Twelve lamps on a toy robot's circuit board must show at the surface of its shell, and this part brings their light there. Heights count from the board. A light screen ends at 2.4 mm; above it, two posts of the shell end at 3.6 mm, 21.8 mm apart, each with a pin running on down, 1.6 mm thick at the post and 1.5 mm at its tip. The shell has eight 3.6 mm round holes at 5.4 mm pitch and, 5.3 mm behind that row, four slots of 3.3 by 1.5 mm at 4.75 mm pitch; the pins stand 3.7 mm behind the round holes. The outer surface curves between about 7 and 8.5 mm up. Fingers rub over it and shouldn't load the part. 60,000 sets a year are assembled by hand.

Twelve loose windows would be slow to place by hand, so they become one piece: a plate with twelve light pipes standing on it. Grey polycarbonate, injection moulded, passes the light and hides the lamps when they are off.

The plate is 1.2 mm thick, which fills the space between light screen and posts. It is trapped there without glue or screws, and two 1.8 mm holes over the pins place it.

The round pipes are about 3.3 mm across and the slot pipes about 1.2 mm wide, which leaves some 0.16 mm a side, so all twelve enter their holes together. They taper by 0.6 degrees to leave the mould. Their ends follow the curve of the shell but stop 0.45 mm below it, so a finger rests on the shell and not on the pipe. The gate is on the plate's front edge, inside the shell.

The part in CadQuery (millimetres):

```python
"""Window strip. Here z counts from the floor under the robot; the board's upper face lies at TOP_Z. The front is toward -y."""

import math
import cadquery as cq

WIDTH = 81
LENGTH = 91
SEAM_Z = 31
CROWN_Z = 60.2
DRAFT = 0.6
UPPER = (WIDTH / 2, LENGTH / 2, CROWN_Z - SEAM_Z, 3, 3.4, (3.9, 3.6, 4.3, 2.9))
LAMP_D = 3.4
LAMP_PITCH = 5.4
LAMP_Y = -28.6
LAMP_SUNK = 0.45
LAMP_SPOTS = [((k - 3.5) * LAMP_PITCH, LAMP_Y) for k in range(8)]
GAUGE_SLOT, GAUGE_PITCH, GAUGE_Y = (3.1, 1.3), 4.75, -23.3
GAUGE_SPOTS = [((k - 1.5) * GAUGE_PITCH, GAUGE_Y) for k in range(4)]
TOP_Z = 51
BAFFLE_H = 2.4
STRIP_T = 1.2
STRIP_PINS = [(-10.9, -24.9), (10.9, -24.9)]
PIN_D = 1.6


def lean(height, draft=DRAFT):
    return abs(height) * math.tan(math.radians(draft))


def loop(points):
    edge = cq.Edge.makeSpline([cq.Vector(*p) for p in points], periodic=True, parameters=list(range(len(points) + 1)))
    return cq.Wire.assembleEdges([edge])


def squircle(a, b, n, z, count=32):
    """A closed curve at height z between an ellipse (n = 2) and a rectangle, with half sizes a and b."""
    turns = [math.radians(33 + 360 * k / count) for k in range(count)]
    reach = [(abs(math.cos(t)) ** n + abs(math.sin(t)) ** n) ** (-1 / n) for t in turns]
    return loop([(a * r * math.cos(t), b * r * math.sin(t), z) for t, r in zip(turns, reach)])


def cushion(form, base=0, inset=0, rows=17):
    """A crowned solid lofted from the height base to its pole, inset from the true skin."""
    half_x, half_y, rise, flat_x, flat_y, fullness = form
    n, pole, side, end = (power * (1 + 0.025 * inset) for power in fullness)
    high = rise - inset

    def across(t, half, flat, power):
        return flat + (half - inset - flat - lean(high, 1) * t) * (1 - t**power) ** (1 / pole)

    def row(t):
        return across(t, half_x, flat_x, side), across(t, half_y, flat_y, end), base + high * t

    fine = [1 - (1 - k / 2000) ** pole for k in range(2001)]
    run = [0]
    for p, q in zip(fine, fine[1:]):
        run.append(run[-1] + math.dist(row(p)[1:], row(q)[1:]))
    step = run[-1] / rows
    levels = [max(t for t, length in zip(fine, run) if length <= k * step) for k in range(rows)] + [1]
    return cq.Workplane(obj=cq.Solid.makeLoft([squircle(a, b, n, z) for a, b, z in map(row, levels)]))


def skin(half, inset=0):
    return cushion(half, SEAM_Z, inset)


def lamp_holes(grow, z0, z1):
    """The eight round windows and the four slots of the charge gauge."""
    return (
        cq.Workplane("XY", origin=(0, 0, z0))
        .pushPoints(LAMP_SPOTS)
        .circle(LAMP_D / 2 + grow)
        .pushPoints(GAUGE_SPOTS)
        .slot2D(GAUGE_SLOT[0] + 2 * grow, GAUGE_SLOT[1] + 2 * grow)
        .extrude(z1 - z0, taper=DRAFT)
    )


def lamp_plate(z, thickness):
    """A plate with the outline that the window strip and the light baffle share."""
    back = (
        cq.Workplane("XY", origin=(0, (LAMP_Y + GAUGE_Y + 1.9) / 2, z))
        .rect(2 * STRIP_PINS[1][0] + 4, GAUGE_Y + 1.9 - LAMP_Y)
        .extrude(thickness)
    )
    pins = cq.Workplane("XY", origin=(0, 0, z)).pushPoints(STRIP_PINS).circle(PIN_D / 2 + 0.1).extrude(thickness)
    return (
        cq.Workplane("XY", origin=(0, LAMP_Y, z))
        .rect(2 * LAMP_SPOTS[-1][0] + 5.8, 4.8)
        .extrude(thickness)
        .union(back)
        .edges("|Z")
        .fillet(0.8)
        .cut(pins)
    )


def make_window_strip():
    base = TOP_Z + BAFFLE_H
    pipes = lamp_holes(-0.06, base + STRIP_T, CROWN_Z).intersect(skin(UPPER, LAMP_SUNK))  # light pipes
    return lamp_plate(base, STRIP_T).union(pipes)


result = make_window_strip()
```
